A 1.6 kg servo motor drives a robot's forearm roll by a toothed belt. It needs a mount that lets the belt be tensioned and then holds.

Datum: motor axis and mounting face; x sideways, y up toward the driven pulley, z back along the motor.

- Motor: 60 mm square flange, 50 mm pilot, four M5 screws on a 70 mm circle at 45°, put in from the motor's side.
- Housing: a ledge from x = 35.5 to 50, starting at z = 8. Its outer face, x = 50, has M6 threads at y = 38.3, z = 18 and 44.
- Adjustment along y: ±3 mm.
- Below, the room is a round bay 84 mm across, centred 2 mm under the motor's axis. It is open above, and toward the ledge only over y = 24.5, where the housing's side opening has its lower edge, as cast.
- Belt pull: up to 190 N from peak torque, plus tension, 18 to 32 mm in front of the face.
- 400 a year, in a dry room.

The motor's face and the ledge stand at right angles, so one strip of steel with one bend joins them. Mild steel 6.35 mm thick is laser cut and bent, with an inside radius equal to its thickness. It is thick enough to be tapped M5, so the motor screws need no nuts where no hand can reach.

The front plate is 64 mm wide with a 50.3 mm hole for the pilot. Its lower corners have a 12 mm radius, which keeps them inside the round bay even with the motor slid down by 3 mm. A 20 mm wide arm passes in front of the ledge and turns back along its outer face for 54 mm. With the motor slid down by 3 mm, the arm's lower edge is at y = 28.8 − 3 = 25.8 and clears the opening's cast edge by 1.3 mm. An arm as wide below the slots as above them would start at y = 27.8 and clear that edge by only 0.3 mm, less than a casting may stray. So the arm has 3.2 mm of steel below the slots and 4.2 mm above.

There, two slots, 12.6 mm long for M6 screws, give 12.6 − 6.6 = 6 mm of travel, the ±3 mm asked for. The screw heads face outward, so the belt can be tensioned and locked from the side. Each needs a hardened washer, 12 mm across and 1.6 mm thick: a bare M6 head has only 13 mm² of seat beside the slot, and at 9 kN it would press on the mild steel with 700 MPa and sink in.

The model, in build123d:

```python
"""J4 motor bracket."""

import math
from collections import namedtuple
from build123d import *

ELBOW_RISE = 170
CLEARANCE = {3: 3.4, 4: 4.5, 5: 5.5, 6: 6.6, 8: 9, 10: 11, 12: 13.5, 16: 18}
NEAR = (0, -1, 0)
TOP = (0, 0, 1)
CENTRE = (0, 0)
Hub = namedtuple("Hub", "u v r")  # a circle in an outline; a plain (u, v, r) is a corner with its radius


def polar(r, angle, centre=CENTRE):
    return centre[0] + r * math.cos(math.radians(angle)), centre[1] + r * math.sin(math.radians(angle))


def bolt_circle(d, count, first=0, centre=CENTRE):
    return [polar(d / 2, first + 360 * k / count, centre) for k in range(count)]


def spot(side, level, at=CENTRE):
    """The point at this level along a side's axis; at gives the other two of x, y, z."""
    k = [abs(c) for c in side].index(1)
    return Vector(*at[:k], level, *at[k:])


def heading(a, b):
    """The direction of the tangent from circle a to circle b; a hollow has a negative radius."""
    return math.atan2(b[1] - a[1], b[0] - a[0]) - math.asin((b[2] - a[2]) / math.dist(a[:2], b[:2]))


def circles(outline):
    """The circle of each hub and corner of an outline, which runs anticlockwise."""
    pegs = [c if isinstance(c, Hub) else (*c[:2], 0) for c in outline]
    found = []
    for k, corner in enumerate(outline):
        if not isinstance(corner, Hub):
            come, go = heading(pegs[k - 1], pegs[k]), heading(pegs[k], pegs[(k + 1) % len(pegs)])
            half = math.remainder(go - come, math.tau) / 2
            r = math.copysign(corner[2], half)
            corner = (*polar(r / math.cos(half), math.degrees(come + half) + 90, corner), r)
        found.append(tuple(corner))
    return found


def arcs(outline, inset=0):
    """Start, middle and end of each arc of an outline, set in by inset."""
    rings = [(u, v, r - inset) for u, v, r in circles(outline)]
    found = []
    for k, ring in enumerate(rings):
        come, go = heading(rings[k - 1], ring), heading(ring, rings[(k + 1) % len(rings)])
        sweep = (go - come) % math.tau if ring[2] > 0 else -((come - go) % math.tau)
        found.append([polar(ring[2], math.degrees(come + sweep * t) - 90, ring) for t in (0, 0.5, 1)])
    return found


def contour(outline, level=0, inset=0, side=NEAR):
    """An outline as a wire of arcs and lines."""
    bends = [[spot(side, level, p) for p in arc] for arc in arcs(outline, inset)]
    pairs = zip(bends, bends[1:] + bends[:1])
    return Wire([edge for a, b in pairs for edge in (Edge.make_three_point_arc(*a), Edge.make_line(a[2], b[0]))])


def plan(outline, inset=0):
    """An outline as a flat face."""
    if len(outline) == 1:
        return Face(Wire.make_circle(outline[0].r - inset, Plane((*outline[0][:2], 0))))
    return Face(contour(outline, 0, inset, TOP))


Motor = namedtuple("Motor", "square flange frame brake encoder cap spigot circle screw shaft shoulder tip key end plug plug_turn plug_tilt", defaults=(0, 0))
WRIST_SERVO = Motor(60, 6, 72, 32, 22, 52, 50, 70, 5, 14, 18, 31.5, 5, 5, 12)
MOTOR_SHEET = 6.35


def motor_screws(motor, centre=CENTRE):
    return bolt_circle(motor.circle, 4, 45, centre)


J4_MOTOR_FACE = -201
J4_MOTOR = (0, ELBOW_RISE - 84.3)  # a 355 mm belt
J4_LEDGE, J4_LEDGE_SCREW_HEIGHT = 50, 124
J4_LEDGE_SCREWS = [(x, J4_LEDGE_SCREW_HEIGHT) for x in (-183, -157)]
BRACKET_SLOT = 12.6
MOTOR_HOLE = WRIST_SERVO.spigot + 0.3
BRACKET_SLOTS = [(x - J4_MOTOR_FACE, z - J4_MOTOR[1]) for x, z in J4_LEDGE_SCREWS]
BRACKET_ARM, BRACKET_FOOT = [BRACKET_SLOTS[0][1] + aside for aside in (-9.5, 10.5)], 54  # less below the slots, to clear the housing's cast edge


def bracket_outline(reach):
    half, (low, high) = WRIST_SERVO.square / 2 + 2, BRACKET_ARM
    return [(-half, -half, 12), (half, -half, 12), (half, low, 3), (reach, low, 0.5), (reach, high, 0.5), (half / 2, high, 12), (-half, half, 9)]


low, high = BRACKET_ARM
with BuildPart() as bracket:
    with BuildSketch(Plane.XY.offset(-MOTOR_SHEET)):
        add(plan(bracket_outline(J4_LEDGE - MOTOR_SHEET + 0.5)))
        Circle(MOTOR_HOLE / 2, mode=Mode.SUBTRACT)
        with Locations(motor_screws(WRIST_SERVO)):
            Circle(WRIST_SERVO.screw / 2, mode=Mode.SUBTRACT)
    extrude(amount=MOTOR_SHEET)
    with BuildSketch(Plane.XZ.offset(-low)):
        with BuildLine():
            FilletPolyline((J4_LEDGE - 3 * MOTOR_SHEET, 0), (J4_LEDGE, 0), (J4_LEDGE, BRACKET_FOOT), radius=MOTOR_SHEET)
            FilletPolyline((J4_LEDGE - 3 * MOTOR_SHEET, -MOTOR_SHEET), (J4_LEDGE + MOTOR_SHEET, -MOTOR_SHEET), (J4_LEDGE + MOTOR_SHEET, BRACKET_FOOT), radius=2 * MOTOR_SHEET)
            Line((J4_LEDGE - 3 * MOTOR_SHEET, 0), (J4_LEDGE - 3 * MOTOR_SHEET, -MOTOR_SHEET))
            Line((J4_LEDGE, BRACKET_FOOT), (J4_LEDGE + MOTOR_SHEET, BRACKET_FOOT))
        make_face()
    extrude(amount=low - high)
    with BuildSketch(Plane.YZ.offset(J4_LEDGE)):
        with Locations([(v, u) for u, v in BRACKET_SLOTS]):
            SlotOverall(BRACKET_SLOT, CLEARANCE[6])
    extrude(amount=MOTOR_SHEET, mode=Mode.SUBTRACT)

result = bracket.part
```
